Two of these span the middle of a lifting drone. Five hydrogen cylinders stand on them, and the equipment deck with the load hook hangs below. Datum: the rail's middle, x along it.

- It lies on two beams, each 75 mm wide, centred at x ±625, and must not project past them.
- Sleeves and threaded inserts, 10 mm in diameter and 79.9 mm long, pass upright through it: at x ±625 for the beams, 0, ±240 and ±480 for cylinder saddles 34 mm wide, and ±120 and ±360 for the deck.
- Hook load: 150 N down at each of x ±120.
- Cylinders and deck: 430 N in a hard climb, spread along the rail.
- Sag under 3 mm.
- Under a cover, outdoors; 40 a year, from stock if possible.

The inserts fix the height at 80 mm, and a width of 40 mm carries the 34 mm saddles. As a simple span of 1250 mm the rail bends by 76 N m from the hook and 67 N m from the spread load. Rectangular tube with a 1.2 mm wall, less its 10.1 mm holes, has a modulus of about 4,900 mm³, so the stress is 29 MPa. It sags about 1.4 mm.

The stress would allow less metal, but a thinner wall would give the bonded inserts less to hold.

All eleven holes lie on the centre line and go straight through. The rail is therefore the same from either end and either way up. It is 6063-T6 tube, sawn to 1325 mm, flush with the beams' outer sides, then drilled in a jig, brushed at its open ends and painted.

The part in OpenSCAD (millimetres):

```openscad
// Rail.

$fn = 96;

BEAM_OFFSET = 625;
BEAM_W = 75;
BEAM_H = 80;
BEAM_R = 3.5;
TUBE_WALL = 1.2;
SLEEVE_HOLE = 10.1;
RAIL_W = 40;
RAIL_L = 2 * BEAM_OFFSET + BEAM_W;
TANKS = 5;
TANK_PITCH = 240;
TANK_Y = [for (k = [0 : TANKS - 1]) (k - (TANKS - 1) / 2) * TANK_PITCH];
DECK_POST_Y = [for (k = [0 : TANKS - 2]) (TANK_Y[k] + TANK_Y[k + 1]) / 2];
eps = 0.1;

module rounded_rectangle(width, height, r) {
    offset(r = r)
        square([width - 2 * r, height - 2 * r], center = true);
}

module rail_holes() {
    for (x = concat([-BEAM_OFFSET, BEAM_OFFSET], TANK_Y, DECK_POST_Y))
        translate([x, 0, 0])
            cylinder(d = SLEEVE_HOLE, h = BEAM_H + 2 * eps, center = true);
}

module rail(width, length) {
    difference() {
        rotate([90, 0, 90])
            linear_extrude(height = length, center = true)
                difference() {
                    rounded_rectangle(width, BEAM_H, BEAM_R);
                    rounded_rectangle(width - 2 * TUBE_WALL, BEAM_H - 2 * TUBE_WALL, BEAM_R - TUBE_WALL);
                }
        rail_holes();
    }
}

rail(RAIL_W, RAIL_L);
```
